- Insulating cell for one phase of a surge arrester; holds a varistor behind and its thermal disconnector in front.
- Datum: X from the phase's busbar, Y forwards from 10 mm behind the bar's front, Z from the case's side face.
- Varistor 34 x 44 at X 0, Y 50, Z 20.9 to 25.9, to be sealed in resin. Its front electrode lies at Z 20, with a round tab (8.8 mm at the root) rising to Z 18.6 at Y 58.5.
- Copper link 1.2 thick, front face Z 17.3, with 2.4 mm holes at X ±11, Y 31.5. It enters from the busbar's end, 9 mm wide.
- Neutral link 1.2 thick behind the varistor, Z 26 to 27.2; it leaves the cell at both sides at Y 42 to 56.
- Shutter blade 1.2 thick, Y 51 to 68.9, slides 10.5 mm towards -X over the tab. Its upright arm, at Y up to 74, starts with its leading face at X -3. Spring 4.5 mm across at Y 71.5, Z 15, 6 N.
- Next cells at 40 mm pitch; case from Z 1.8 to 27.7, up to Y 76.2.
- Ribs on the cover reach in to Z 17: a roof across the cell at Y 66 to 67.2, two cheeks at X ±5 to ±6.2 from Y 51 up to the roof, and a shelf 9 mm wide at Y 25.1 to 26.6. Two tongues, at X ±16.85 to ±18.05 from Y 26.9 up to the roof's top, reach in to Z 4.8 only.
- Solder at the tab melts near 180 °C; a short arc follows.
- 90,000 a year.

The cell has to keep a sliding fit, resist an arc and stand 180 °C for a moment. PBT-GF30 V0 takes up little water and melts above that, and it moulds well.

A 1.5 mm deck separates the two sides. The varistor's tab comes up through a 9 x 9 mm opening to just below the deck's front face, so the blade can pass over it. Two kerbs 1.2 mm high guide the blade, and a wall at X -13.5 stops its arm after 10.5 mm.

Behind the deck, a pocket leaves about 1.4 mm round the varistor for resin. Its end rims stand on the case's floor.

The link drops over two 2.2 mm studs, which are headed hot to 4.2 mm. The program draws them headed. They are moulded straight and 4.8 mm long: 1.2 mm for the link and 3.6 mm to fill a head 1 mm high. Link and varistor are then both fast to the same piece, so handling and plugging forces bypass the soldered joint.

Side walls run to 0.2 mm from the cover, whose tongues lap them inside and so close the cell at its sides. Towards +Y and at the link's gap it is open, and the cover's roof and shelf must shut it against the arc. The roof and cheeks also keep the blade down on the deck, which the kerbs don't. The width of 39.7 mm leaves 0.3 mm to the next cell.

CAD program (CadQuery, mm):

```python
"""Carrier. The cell of one pole: the varistor is potted behind its deck, the link staked on its front."""

import cadquery as cq

WALL = 1.8
RIB = 1.5
DRAFT = 0.6
PLAY, FIT = 0.2, 0.3  # round moulded pieces, and round the soldered works
PITCH = 40
SHOULDER = 78
BODY_W = 29.5
FLOOR = BODY_W - WALL
CEILING = SHOULDER - WALL
LINK_T = 1.2
LINK_Y = 22
PHASE_LINK_W = 9
STUDS = [(side * 11, 31.5) for side in (1, -1)]
STUD_D = 2.2
STUD_HEAD = (4.2, 1)
VARISTOR = (34, 44)
VARISTOR_T = 5
VARISTOR_Y = 50
POTTING_GAP = 1.4
ELECTRODE_T = 0.8
TAB_Y = 58.5
CONTACT_T = 0.8
BACKING_T = 0.8
SOLDER, STACK_PLAY = 0.1, 0.5  # a varistor hangs on its carrier's deck, and its tolerance ends in the room behind it
NEUTRAL_Z = FLOOR - STACK_PLAY - LINK_T  # the stack, from the floor toward the cover
VARISTOR_Z = NEUTRAL_Z - SOLDER - VARISTOR_T
PLATE_Z = VARISTOR_Z - SOLDER - ELECTRODE_T
DECK_Z = PLATE_Z - RIB
LINK_Z = DECK_Z - LINK_T
BRIDGE_Y = LINK_Y + LINK_T
CELL_Y, RIM_Z, POCKET_Y = BRIDGE_Y + CONTACT_T + BACKING_T + FIT, NEUTRAL_Z - STACK_PLAY, VARISTOR[1] / 2 + POTTING_GAP
CARRIER_W, CARRIER_TOP, OPENING, KERB = PITCH - 0.3, CEILING - 0.4, 9, 1.2
TRIP_TRAVEL = 10.5
BLADE_T = 1.2
BLADE_Y = 51
TROUGH = (67.7, 74)
TROUGH_Z = 12
ARM = (-3, -1)
CELL_X = CARRIER_W / 2 - RIB


def about(x, y, length, width):
    """The rectangle round a middle."""
    return x - length / 2, x + length / 2, y - width / 2, y + width / 2


def drafted(rectangles, z0, z1):
    """Rectangles (x0, x1, y0, y1) extruded from z0 to z1, narrowing toward z1 by the mould's draft."""
    solids = cq.Workplane("XY")
    for x0, x1, y0, y1 in rectangles:
        plane = cq.Plane(((x0 + x1) / 2, (y0 + y1) / 2, z0), (1, 0, 0), (0, 0, z1 - z0))
        solids.add(cq.Workplane(plane).rect(abs(x1 - x0), abs(y1 - y0)).extrude(abs(z1 - z0), taper=DRAFT))
    return solids.combine()


out, stop, kerb = CARRIER_W / 2, ARM[0] - TRIP_TRAVEL, TROUGH[0] + BLADE_T + PLAY


def sides(y0, y1, x=CELL_X):
    """The two rectangles from x out to the carrier's sides."""
    return [(side * x, side * out, y0, y1) for side in (1, -1)]


carrier = (
    cq.Workplane("XY", origin=(0, 0, DECK_Z))
    .moveTo(0, (LINK_Y + CARRIER_TOP) / 2)
    .rect(CARRIER_W, CARRIER_TOP - LINK_Y)
    .moveTo(0, TAB_Y)
    .rect(OPENING, OPENING)
    .extrude(PLATE_Z - DECK_Z)
)

# Side walls, and a floor with a gap for the link
walls = sides(LINK_Y, TROUGH[0]) + sides(CELL_Y, CELL_Y + RIB, PHASE_LINK_W / 2 + FIT)
carrier = carrier.union(drafted(walls, DECK_Z, WALL + PLAY))

# The spring's channel with the shutter's stop, and the two kerbs that guide the blade
channel = sides(LINK_Y, CARRIER_TOP) + [
    (-out, out, TROUGH[1] + PLAY, CARRIER_TOP),
    (stop - RIB, stop, TROUGH[0], CARRIER_TOP),
]
carrier = carrier.union(drafted(channel, DECK_Z, TROUGH_Z))
kerbs = (
    cq.Workplane("XY", origin=(0, 0, DECK_Z))
    .pushPoints([(0, BLADE_Y - PLAY - KERB / 2), (0, kerb + KERB / 2)])
    .rect(2 * (CELL_X + PLAY), KERB)
    .extrude(-KERB)
)
carrier = carrier.union(kerbs)

# Two studs, drawn as headed hot over the link; the mould makes them straight, 4.8 long
studs = cq.Workplane("XY", origin=(0, 0, DECK_Z)).pushPoints(STUDS).circle(STUD_D / 2).extrude(LINK_Z - DECK_Z)
heads = cq.Workplane("XY", origin=(0, 0, LINK_Z)).pushPoints(STUDS).circle(STUD_HEAD[0] / 2).extrude(-STUD_HEAD[1])
carrier = carrier.union(studs).union(heads)

# The varistor's pocket, lower where the neutral link passes; the carrier stands on its two end rims
rims = [about(0, VARISTOR_Y + side * (POCKET_Y + RIB / 2), CARRIER_W, RIB) for side in (1, -1)]
pocket = sides(VARISTOR_Y - POCKET_Y - RIB, VARISTOR_Y + POCKET_Y + RIB)
carrier = carrier.union(drafted(pocket, PLATE_Z, RIM_Z)).union(drafted(rims, PLATE_Z, FLOOR))

result = carrier
```
